- Carries two rod antennas under a drone's tail.
- Datum: the belly's flat underside, over the aircraft's middle; x toward the tail, z up.
- Belly plate: 3.4 mm holes at x = 193, y = ±13. A grommeted hole at x = 194, y = 0 lets two 1.2 mm coaxial leads out of the body; the grommet's flange, 12 mm across, stands 1.8 mm below the belly. The plate ends at x = 209.
- Antenna sockets: M8 x 1 studs, 10 mm long, with 13 mm hexagons. They seat at x = 219, y = ±11, z = -11.5 and point 44 degrees below level, 52.5 degrees out from the tail's direction. Each lead leaves from the stud's inner end.
- The shell ends at x = 214. Behind it a flat cover lies at z = 0 from x = 215 to 226, with M2.5 screws at x = 221.5, y = ±12.
- Each antenna: 260 mm, 28 g.
- Rain and vibration.
- One per aircraft, 150 a year.

Two threads at compound angles, with leads hidden behind them, suit a solid block. It is milled from 7075 bar; each slanted seat is faced, drilled and tapped in one set-up, so thread and face stay square.

The body runs from x = 208 to 227, 38 mm wide and 18 mm deep before the seats are cut. Forward of it a flange 6 mm thick reaches to x = 186 and takes the two M3 screws.

The studs are 10 mm long, so the threads go 11.5 mm deep. Their pilot holes break into a slot in the top face, 13 mm wide and 4.5 mm deep. In it both leads run forward to the grommet, covered by the shell's edge and, forward of x = 209, by the belly.

Behind the shell the slot would lie open, so the top has two M2.5 threads there for the cover. A 1 mm slit stays open between shell and cover, and rain runs through it into the slot. A 6 mm hole at x = 213, y = 0, from the slot's floor through the underside, drains it and also opens the pockets behind both studs. Without the hole, water would stand 4.5 mm deep in the slot, and 7.4 mm deep behind the studs, where the leads leave. It costs each stud the innermost 0.5 mm of its 10 mm of thread, on one side only.

The part in CadQuery (millimetres):

```python
"""Antenna block. Carries both rod antennas under the tail; its origin is on the belly, over the aircraft's middle."""

from math import cos, radians, sin
import cadquery as cq

ARM_ANGLE = 52.5  # from the long axis
ARM_Z = 262.5
PITCH = {2.5: 0.45, 3: 0.5, 4: 0.7, 5: 0.8}
TAP_DEPTH, PILOT_DEPTH = 9, 11  # defaults for M3 in tapped(), not used in this part
PLATE, GAP = 1.5, 35
FLOOR_Z = ARM_Z - GAP / 2
BELLY_Z = FLOOR_Z - PLATE
ROD_FOOT = (219, 11, 232)
ROD_DIP = 44
ROD_WAY = (cos(radians(ARM_ANGLE)) * cos(radians(ROD_DIP)), sin(radians(ARM_ANGLE)) * cos(radians(ROD_DIP)), -sin(radians(ROD_DIP)))
ROD_BLOCK, ROD_FLANGE, COAX_X = (208, 227, 38, 18), (186, 6), 194  # block: from x, to x, width, height
ROD_THREAD, COAX_WAY = (8, 1, 11.5, 13.5), (13, 4.5)  # thread: diameter, pitch, depth, pilot's depth; way: width, depth
ROD_SCREWS = [(193, y) for y in (-13, 13)]
COVER_SCREWS = [(221.5, y) for y in (-12, 12)]
COVER_THREAD = (4.3, 5.1)
DRAIN = (213, 6)  # x, diameter


def tapped(places, d=3, depth=TAP_DEPTH, pilot=PILOT_DEPTH):
    """Blind tapped holes below these places in the part being built, with the pilot drill's run-out."""
    thread = cq.Workplane("XY").pushPoints(places).circle(d / 2).extrude(-depth)
    return thread.union(cq.Workplane("XY").pushPoints(places).circle((d - PITCH[d]) / 2).extrude(-pilot))


x0, x1, width, height = ROD_BLOCK
seats = [
    cq.Plane(
        origin=(ROD_FOOT[0], side * ROD_FOOT[1], ROD_FOOT[2] - BELLY_Z),
        xDir=(-side * ROD_WAY[1], ROD_WAY[0], 0),
        normal=(ROD_WAY[0], side * ROD_WAY[1], ROD_WAY[2]),
    )
    for side in (-1, 1)
]

block = cq.Workplane("XY", origin=(x0, 0, -height)).box(x1 - x0, width, height, centered=(False, True, False))
block = block.union(
    cq.Workplane("XY", origin=(ROD_FLANGE[0], 0, -ROD_FLANGE[1]))
    .box(x0 - ROD_FLANGE[0], width, ROD_FLANGE[1], centered=(False, True, False))
)

for seat in seats:
    block = (
        block.cut(cq.Workplane(seat).box(90, 90, 40, centered=(True, True, False)))
        .cut(cq.Workplane(seat).circle(ROD_THREAD[0] / 2).extrude(-ROD_THREAD[2]))  # M8 x 1 for the antennas' sockets
        .cut(cq.Workplane(seat).circle((ROD_THREAD[0] - ROD_THREAD[1]) / 2).extrude(-ROD_THREAD[3]))
    )

# way for the two coaxial leads
block = block.cut(
    cq.Workplane("XY", origin=((COAX_X + x0 + 4) / 2, 0, 0))
    .slot2D(x0 + 4 - COAX_X + COAX_WAY[0], COAX_WAY[0])
    .extrude(-COAX_WAY[1])
)
# lets rain out of the way and of the pockets behind both studs
block = block.cut(cq.Workplane("XY", origin=(DRAIN[0], 0, 0)).circle(DRAIN[1] / 2).extrude(1.5 * height, both=True))
block = block.cut(cq.Workplane("XY").pushPoints(ROD_SCREWS).circle(1.5).extrude(10, both=True))
block = block.cut(tapped(COVER_SCREWS, d=2.5, depth=COVER_THREAD[0], pilot=COVER_THREAD[1]))

result = block
```
